- Holds four small ball bearings that run on a spinning drain cable and screw it along.
- Datum: the cable's axis (6.35 mm cable), midway between the two pairs.
- Bearings: 4 x 13 x 5 mm, each on an M4 x 14 mm screw. One pair sits 21 mm ahead, one 21 mm behind, at 60 degrees either side of the top. Each bearing touches the cable, with its axis skewed 20 degrees to it; the pairs have opposite hand. Seen from behind, a cable turning anticlockwise is fed out by the front pair and in by the rear one.
- Only the inner rings may be clamped.
- The seat hangs under a flat roof 17 mm above the datum, by two M4 x 12 mm screws 8 mm ahead and behind. Roof and washer take 3.3 mm of their length.
- The channel round it is about 38 mm wide inside.
- Load: 100 N on each bearing of the pair in use.
- Wet and gritty. 60,000 a year.

Four faces at compound angles would be slow to mill, and plastic threads would creep under a steady side load. Zinc die casting gives the faces near size; a jig then drills and taps them square.

From a block under the roof, four arms reach out to the bearings. They taper from 13.2 x 8.2 mm to 7.6 mm square. With 100 N at 21 mm, the root sees about 16 MPa, which is low enough for zinc not to creep noticeably. The weak spot is elsewhere: the two arms on one side hang from the block by a neck 26 mm long and only about 3 mm thick. The load stands 21 mm from its middle, so the near end carries 100/26 x (1 + 6 x 21/26) = 22.5 N per mm. Acting 6 mm below the top of the neck, that gives about 6 x 22.5 x 6/3² = 90 MPa. Die-cast zinc yields at about 220 MPa, so the neck holds. It would creep under a standing load of that size, but this one lasts only while the cable is being fed.

Each arm ends in a raised shoulder of 6.4 mm, 0.8 mm high, so the screw clamps the inner ring and the outer one runs free. The threads are 10.2 mm deep; the screws use 9 mm. All four screws go in from the ends, where a key can reach.

The block stops 3.8 mm above the cable. Its two mounting holes go right through, and a pocket between them takes out the thickest metal, where the casting would be porous.

The part in CadQuery (millimetres):

```python
"""Roller seat."""

from math import radians, sqrt, tan
import cadquery as cq

DRAFT = 1.5
CABLE_D = 6.35
ROLLER_D, ROLLER_W, ROLLER_X, SKEW, SEAT_SCREWS, SEAT_TOP, SEAT_GATE = 13, 5, 21, 20, (-8, 8), 17, (-16.5, -1)
AXLE_THREAD = 10.2


def turn(axis, angle):
    return cq.Location((0, 0, 0), axis, angle)


def oblong(plane, u, v, length, height, corner):
    """A rectangle with rounded corners, centred on (u, v) of a workplane."""
    x, y, mid = length / 2, height / 2, corner * (1 - sqrt(0.5))
    return (
        plane.center(u, v)
        .moveTo(-x, corner - y)
        .threePointArc((mid - x, mid - y), (corner - x, -y))
        .lineTo(x - corner, -y)
        .threePointArc((x - mid, mid - y), (x, corner - y))
        .lineTo(x, y - corner)
        .threePointArc((x - mid, y - mid), (x - corner, y))
        .lineTo(corner - x, y)
        .threePointArc((mid - x, y - mid), (-x, y - corner))
        .close()
    )


def tapped(place, deep):
    """A blind M4 hole under a face, drilled 1.5 past its thread."""
    profile = [
        (0, 0.5),
        (2, 0.5),
        (2, -deep),
        (1.65, -deep),
        (1.65, -deep - 1.5),
        (0.05, -deep - 2.45),
        (0, -deep - 2.45),
    ]
    drill = cq.Workplane("XZ").polyline(profile).close().revolve(360, (0, 0, 0), (0, 1, 0))
    return cq.Workplane(obj=drill.val().moved(place))


def roller_place(end, angle):
    """A roller's inner face, from the cable's axis midway between the pairs. The front pair has end -1, the rear one end 1."""
    return (
        turn((1, 0, 0), angle)
        * cq.Location((end * ROLLER_X, 0, (CABLE_D + ROLLER_D) / 2))
        * turn((0, 0, 1), end * SKEW)
        * turn((0, 1, 0), end * 90)
        * cq.Location((0, 0, -ROLLER_W / 2))
    )


UPPER = [(roller_place(end, a), a) for end in (-1, 1) for a in (60, -60)]


def roller_arm(place, angle):
    """It tapers from the middle of a seat to the shoulder that a roller's inner ring is clamped against."""
    root = oblong(cq.Workplane("YZ"), -3.6, (CABLE_D + ROLLER_D) / 2, 13.2, 8.2, 2.5).val()
    tip = oblong(cq.Workplane("XY", origin=(0, 0, -0.8)), 0, 0, 7.6, 7.6, 2.5).val()
    arm = cq.Solid.makeLoft([root.moved(turn((1, 0, 0), angle)), tip.moved(place)], True)
    shoulder = cq.Solid.makeCone(
        3.2, 3.2 + 0.8 * tan(radians(35)), 0.8, cq.Vector(0, 0, 0), cq.Vector(0, 0, -1)
    )
    return cq.Workplane(obj=arm).union(cq.Workplane(obj=shoulder.moved(place)))


def seat_pocket():
    return (
        oblong(cq.Workplane("XY", origin=(0, 0, SEAT_TOP)), 0, 0.5, 8, 5, 1)
        .extrude(-8, taper=2)
        .faces("<Z")
        .edges()
        .fillet(0.5)
    )


def seat_casting():
    keel = [(4, 7), (-4, 7), (-4, 14), (-8, 7), (-11, 8.5), (-6, SEAT_TOP + 1), (4, SEAT_TOP + 1)]
    # the two corners at y = -4 are rounded
    section = (
        cq.Sketch()
        .polygon(keel + keel[:1])
        .vertices(cq.selectors.BoxSelector((-4.1, 6.9, -1), (-3.9, 14.1, 1)))
        .fillet(1)
    )
    seat = (
        cq.Workplane("YZ")
        .placeSketch(section)
        .extrude(13, taper=DRAFT)
        .mirror("YZ", union=True)
        .intersect(cq.Workplane("XY").box(40, 40, SEAT_TOP, centered=(True, True, False)))
    )
    for place, angle in UPPER:
        seat = seat.union(roller_arm(place, angle))
    # pad for the gate
    pad = cq.Workplane("XY", origin=(0, SEAT_GATE[0], SEAT_GATE[1])).box(
        4, -13 - SEAT_GATE[0], 2.4, centered=(True, False, True)
    )
    return seat.union(pad).cut(seat_pocket())


seat = seat_casting()
for place, _ in UPPER:
    seat = seat.cut(tapped(place, AXLE_THREAD))
seat = seat.cut(
    cq.Workplane("XY", origin=(0, 0, SEAT_TOP))
    .pushPoints([(k, 0) for k in SEAT_SCREWS])
    .circle(2)
    .extrude(-12)
)

result = seat
```
